A curtain of hinged steel leaves hangs over a milling cutter and stops hot chips. This is its fixed top leaf, screwed to a sloping cover.

Datum: mid-width (x), the line of the cover's two M4 nuts (y, down the slope), the cover's surface (z).

- Nuts at x ±89.5. The slope is flat from y −17.8 to y 39.9, between its bends.
- Hinge pin to the next leaf: 2 mm, at y 33.5, z 2.2, crimped into that leaf. It is bare only at x ±97.3 to ±106.7.
- The next leaf's knuckles are 4 mm across and must turn freely, from level to 90° up and 20° down.
- Side walls at x ±113.
- The leaves that hang from it weigh about 0.6 kg.
- Chips must find no wide gap. 300 a year.

Hot chips scrape off paint, so the leaf is bare stainless 304, 1 mm thick, laser-cut. It is 220 mm wide, 3 mm short of each wall.

The pin is bare at two places only, so two straps, 7 mm wide, reach out to it there with 1.2 mm to spare on each side. Their ends are curled three quarters round the pin with a 2.4 mm bore. That is loose enough to keep turning when dirty. They curl upward, away from the cover, since there is no room beneath a leaf that lies flat on it.

Between the straps the edge stops 2.6 mm short of the pin's axis. The axis also lies 1.2 mm above the leaf's upper face, so that leaves 0.86 mm to the next leaf's knuckles, too little for chips to matter.

Two 4.5 mm holes take the M4 screws, 16.5 mm from the top edge.

The part in OpenSCAD (millimetres):

```openscad
/*
Curtain root, drawn upside down: the face at z 2 lies on the cover, and the straps curl toward -z.

y runs up the slope from 0 at the leaf's top edge, so the line of the nuts is at y -16.5.
*/

$fn = 96;
eps = 0.01;

SIDES = [1, -1];  // right, left
SLAT_W = 220;
STRAP_X = 102;
STRAP_W = 7;
ROOT_LENGTH = 50;
SLAT_PLAY = 0.2;

ROOT_SCREWS = [for (s = SIDES) [s * 89.5, -16.5]];

gap = STRAP_W / 2 + 1.2;
relief = 6;
bore = 2 + 2 * SLAT_PLAY;
end = 2.6 - ROOT_LENGTH;
straps = [for (s = SIDES) [s * STRAP_X, -ROOT_LENGTH]];

// Three quarters of a knuckle under the leaf's top face.
module curl(y, bore, x0, x1) {
    translate([x0, y, 1 - bore / 2])
        rotate([90, 0, 90])
            linear_extrude(x1 - x0) {
                difference() {
                    circle(bore / 2 + 1);
                    circle(bore / 2);
                    square(3);
                }
                // tab that reaches into the end of the strap
                translate([0, bore / 2]) square([eps, 1]);
            }
}

module leaf() {
    difference() {
        translate([-SLAT_W / 2, end]) square([SLAT_W, -end]);
        for (p = straps)
            translate(p) square([2 * gap, 2 * relief], center = true);
        for (p = ROOT_SCREWS)
            translate(p) circle(d = 4.5);
    }
    for (p = straps)
        translate([p.x, p.y + relief / 2]) square([STRAP_W, relief], center = true);
}

union() {
    translate([0, 0, 1]) linear_extrude(1) leaf();
    for (p = straps)
        curl(p.y, bore, p.x - STRAP_W / 2, p.x + STRAP_W / 2);
}
```
